A 25 mm square stainless post carries spray bars up the front of a cabinet. A plate welded to its back at two heights bolts it on, so 300 are needed a year.

Datum: the post's centreline at the bolts' height, on the cabinet's face.
- Two M8 flange bolts, heads 18 mm across, enter the cabinet 36 mm to each side. A socket must fit over them beside the post.
- A sleeve slides on the post and reaches 2.5 mm behind it. It must pass the cabinet's lid, which stands 1.5 mm proud of the face.
- The upper plate also stops the sleeve, 25 mm above the bolts.
- Crop snagging the bars can pull 237 N outward, and twist the post about its length with 26 N m.
- Sprayed daily with chemicals.

Thickness follows from the sleeve. It reaches 2.5 mm behind the post and must clear a lid 1.5 mm proud, so the plate has to hold the post more than 4 mm off the face. At 6 mm the sleeve clears the lid by 2 mm, and still overlaps the plate's edge by 2.5 mm, which makes the stop.

The stop's height sets the other size: 50 mm, centred on the bolts, puts the upper edge 25 mm above them. At 104 mm wide, the plate leaves 16 mm outside each bolt, enough for its 18 mm head.

If one plate took all the twist, a bolt would pull with 26 / 0.072 = 361 N. Its half of the outward pull adds 119 N, which makes 480 N. At the post's edge, 23.5 mm away, that is 38 MPa, far below the 210 MPa or so at which 304 yields.

Stainless 304 welds to the post without a mixed joint that would rust in the spray. The plate is laser-cut with two 9 mm holes, alike for both heights.

The model, in CadQuery:

```python
"""Post plate."""

import cadquery as cq

PLATE = 6
CLEAR = {3: 3.4, 4: 4.5, 5: 5.5, 6: 6.6, 8: 9, 10: 11, 14: 15.5}  # clearance holes
POST_PLATE = (104, 50)
POST_BOLT_X = 36

result = (
    cq.Workplane("XY")
    .box(*POST_PLATE, PLATE, centered=(True, True, False))
    .edges("|Z")
    .fillet(6)
    .faces(">Z")
    .workplane(origin=(0, 0, PLATE))
    .pushPoints([(-POST_BOLT_X, 0), (POST_BOLT_X, 0)])
    .hole(CLEAR[8])
)
```
